Both sockets of an electric violin are held by this part in the side of the body, where leads are plugged in and tugged on stage. It lies in a recess 75 × 22 mm with 3.5 mm corner radii; from the recess's centre, a window 50 × 18 mm opens into the body, and the rest of the floor is solid wood. The 6.35 mm jack has a 16 × 16 mm body behind and a 9.5 mm threaded bush, 6 mm long, with a nut 2.4 mm thick and 12.7 mm across flats. The 8-pin DIN socket goes in from outside: a 15 mm body, a 29 × 19 mm flange 1 mm thick, and two M2.5 × 4 screws 22.2 mm apart. Plugs are up to 19 mm in diameter. Yearly number: 300.

Wood round the window could not hold the sockets' small screws and nut, so a metal plate carries both. It is laser cut from aluminium 5052, 2.5 mm thick, and anodised black. With the 2.4 mm nut that uses 4.9 mm of the jack's 6 mm bush, and it gives the M2.5 screws more than five threads.

The outline is 74 × 21 mm, 0.5 mm clear of the recess all round, with the same 3.5 mm corners.

The jack sits 14 mm to one side of the centre and the DIN socket 11 mm to the other. At 25 mm apart, two 19 mm plugs leave 6 mm between them. Both bodies and the DIN screws' tips stay inside the 50 mm window.

The DIN socket's holes are tapped in the plate, so its screws need no nuts. Two 2.4 mm holes, 63 mm apart, take the screws that fix the plate. They lie 6.5 mm outside the window, over solid wood.

The model, in CadQuery:

```python
"""Socket plate."""

import cadquery as cq

RECESS_R = 3.5
PLATE = (74, 21)
PLATE_T = 2.5
PLATE_PITCH = 63
DIN_U, DIN_D, DIN_PITCH, JACK_U, JACK_D = 11, 15, 22.2, -14, 9.5  # DIN 45326 socket; 6.35 jack with a 3/8 inch bush

plate = (
    cq.Workplane("XY")
    .box(*PLATE, PLATE_T, centered=(True, True, False))
    .edges("|Z")
    .fillet(RECESS_R)
    .faces(">Z")
    .workplane(origin=(0, 0, 0))
    .pushPoints([(-PLATE_PITCH / 2, 0), (PLATE_PITCH / 2, 0)])
    .hole(2.4)
    .pushPoints([(JACK_U, 0)])
    .hole(JACK_D + 0.2)
    .pushPoints([(DIN_U, 0)])
    .hole(DIN_D + 0.3)
    .pushPoints([(DIN_U - DIN_PITCH / 2, 0), (DIN_U + DIN_PITCH / 2, 0)])
    .hole(2.5)  # M2.5
)

result = plate
```
